A round steel mast, 194 mm across, carries a control box on one side and an air tank on the other, and neither fits a round surface. This part gives them something flat to be screwed to. Each unit has four M8 screws on a rectangle 152 mm wide and 280 mm high, centred on the mast, and rests on two of these parts, one at each height. The heavier unit is the box, at about 12 kg. The mast turns and gets knocked, indoors. Screws go in from outside, and nobody can reach behind with a nut. Four go on each machine, 480 a year.

What is missing is a flat, threaded seat on a round tube. A plain bar laid across the mast and welded where it touches provides it, so each piece is a laser-cut rectangle of S235, 180 x 40 x 8 mm, with 5 mm corners.

The two M8 threads are 152 mm apart, with 14 mm of metal beyond each centre. The thickness follows from them: 8 mm is one screw diameter of thread, enough for half of a 12 kg box. A screw that is a little long does no harm, because at 76 mm from the middle the mast has curved away by 37 mm.

The 40 mm height gives the weld its length along the mast. Two separate straps, rather than one large plate, leave the mast's wall free between them.

The model, in build123d:

```python
"""Strap."""

from build123d import *

STRAP_L = 180
STRAP_W = 40
STRAP_T = 8
STRAP_HOLES = 152


def pair_at(centres, span, along=(1, 0)):
    return [(x + s * span / 2 * along[0], y + s * span / 2 * along[1]) for x, y in centres for s in (-1, 1)]


DOWN = (Align.CENTER, Align.CENTER, Align.MAX)


def holes(points, d, plane=Plane.XY, depth=None):
    """Plain holes, right through or so deep under the plane."""
    with Locations(*[plane.location * Pos(*p) for p in points]):
        Cylinder(d / 2, depth or 600, align=DOWN if depth else Align.CENTER, mode=Mode.SUBTRACT)


def block(x, y, low, high, at=Location(), r=0, mode=Mode.ADD):
    with BuildSketch(Plane(at * Pos(0, 0, low))) as shape:
        RectangleRounded(x, y, r) if r else Rectangle(x, y)
    extrude(shape.sketch, amount=high - low, mode=mode)


STRAP_SCREWS = pair_at([(0, 0)], STRAP_HOLES)

with BuildPart() as strap:
    block(STRAP_L, STRAP_W, 0, STRAP_T, r=5)
    holes(STRAP_SCREWS, 8)

result = strap.part
```
